Design the part that carries a wall charger's control board on its mounting rail. An electrician must be able to take the controller off the rail from the front, with a screwdriver.

The datum is the rail's front face, at mid-height.

- **Rail:** horizontal, earthed, 35 mm high and 7.5 mm deep, with lips 1 mm thick and 4 mm high at top and bottom. Movable end stops hold the controller sideways; it may take up 100 mm of rail.
- **Board:** 90 × 82 × 1.6 mm, its back 8 mm in front of the rail. It has 3.2 mm holes at ±41 mm across and ±34 mm up. Soldered mains leads stick out behind.
- **Hood:** a flat foot at its left and right ends, 96 × 88 mm overall, on the board's front, with holes in line for 2.9 × 9.5 mm tapping screws. The foot is 2 mm thick.
- **Room:** 55 mm above the datum and 60 mm below.

Cables plug in from the front in two rows, more than 28 mm above and below the middle. Pushing bends the board; pulling tries to lift the controller off the rail. The closed box reaches about 55 °C. Volume is 20,000 a year.

The base must hold a mains board off an earthed rail and still come off with a screwdriver. One moulding in flame-retardant PC-ABS does both, as a tray with 2 mm walls and floor.

- **Board seat:** four bosses and two 3 mm posts stop at 8 mm, leaving 6 mm behind the board for its leads. Over the floor's openings only air parts them from the bare rail: a 6 mm lead would come within 2 mm of it, and 230 V mains needs 3 mm. Leads there must be trimmed to 3 mm, which leaves 5 mm. The posts stand under the plug rows, where pushing would bend the board. The rim is level with the board's front, so the hood lands on both.
- **Rail foot:** two fixed hooks hang on the upper lip and a catch snaps behind the lower one. Each reaches in 1.3 mm. Openings in the floor above them let the core form them without slides.
- **Catch:** it sits on a 60 mm beam cut free from the floor. Each arm is 25 mm long and 2 mm thick, so 1.3 mm of travel strains it 6 × 1.3 × 1 / 25² = 1.2%. A 4 mm rib behind makes the beam 6 mm deep, nine times stiffer against a plug's pull than against release.
- **Tail:** it stands 7 mm below the case, with a slot for the screwdriver.

CAD program (CadQuery, mm):

```python
"""Controller base."""

from math import radians, tan
import cadquery as cq

WALL, SKIN, THIN = 3, 2.5, 2  # hooks' depth and the openings; hooks' thickness and the gap below the beam; walls, floor and beam
DRAFT = 1
ST29_PILOT, ST29_BOSS = 2.3, 6.2
PCB = 1.6
RAIL_T = 1
FOOT_W = 35.3
CASE_W = 96
CASE_H = 88
CASE_BOARD_Z = 8
CASE_SCREWS, HOOK_XS, HOOK_W, HOOK_REACH = [(x, y) for x in (-41, 41) for y in (-34, 34)], (-28, 28), 14, 1.3
CASE_POSTS, BEAM_L = [(-12, -30), (12, 30)], 60


def pegs(points, d, z0, z1):
    """Round bosses, d across at the top z1, that widen by their draft toward z0."""
    cone = cq.Solid.makeCone(d / 2 + (z1 - z0) * tan(radians(DRAFT)), d / 2, z1 - z0)
    return cq.Workplane("XY", origin=(0, 0, z0)).pushPoints(points).eachpoint(lambda loc: cone.moved(loc), True)


def block(w, y0, y1, z0, z1, x=0):
    """A block, w wide about x."""
    return cq.Workplane("XY").box(w, y1 - y0, z1 - z0, centered=(True, False, False)).translate((x, y0, z0))


def rounded(size, z0, z1, y=0, grow=0):
    """A rectangle (width, height, corner radius), grown all round, at z1, that narrows by its draft toward z0."""
    sketch = cq.Sketch().rect(size[0] + 2 * grow, size[1] + 2 * grow).vertices().fillet(size[2] + grow)
    return cq.Workplane("XY", origin=(0, y, z1)).placeSketch(sketch).extrude(z0 - z1, taper=DRAFT)


top, edge, slot = CASE_BOARD_Z + PCB, FOOT_W / 2, -RAIL_T - 0.15
base = (
    rounded((CASE_W, CASE_H, 4), 0, top)
    .cut(rounded((CASE_W, CASE_H, 4), THIN, top, grow=-THIN))
    .union(pegs(CASE_SCREWS, ST29_BOSS, THIN, CASE_BOARD_Z))
    .cut(
        cq.Workplane("XY", origin=(0, 0, 1.4))
        .pushPoints(CASE_SCREWS)
        .circle(ST29_PILOT / 2)
        .extrude(CASE_BOARD_Z - 1.4)
    )
    .union(pegs(CASE_POSTS, 3, THIN, CASE_BOARD_Z))
)

for x in HOOK_XS:  # fixed hooks, each under a window
    base = (
        base.union(block(HOOK_W, edge, edge + SKIN, -WALL, 0, x))
        .union(block(HOOK_W, edge - HOOK_REACH, edge, -WALL, slot, x))
        .cut(block(HOOK_W + 1, edge - WALL, edge, 0, THIN, x))
    )

# the catch hangs on a beam that is cut free from the floor
gap = (
    block(BEAM_L, -edge - THIN - SKIN, -edge + WALL, 0, THIN)
    .union(rounded((HOOK_W, CASE_H, 1), 0, top, y=-edge - CASE_H / 2))
    .cut(block(BEAM_L, -edge - THIN, -edge, 0, THIN))
)
base = base.cut(gap)

# a screwdriver draws it back by its tail
base = base.union(block(HOOK_W - 4, -CASE_H / 2 - 7, -edge, 0, THIN))
base = base.cut(block(5, -CASE_H / 2 - 4.5, -CASE_H / 2 - 2, 0, THIN))

# a rib stiffens the beam against the pull of a plug
base = base.union(rounded((CASE_W - 8, THIN, 0.5), -4, 0, y=-edge - THIN / 2))

catch = (
    cq.Workplane("YZ", origin=(0, -edge, 0))
    .polyline(
        [
            (0, 0),
            (-THIN / 2, 0),
            (-THIN / 2, -4),
            (-0.3, -4),
            (HOOK_REACH, slot - 0.5),
            (HOOK_REACH, slot),
            (0, slot),
        ]
    )
    .close()
    .extrude(HOOK_W / 2 - 2, both=True)
)

result = base.union(catch)
```
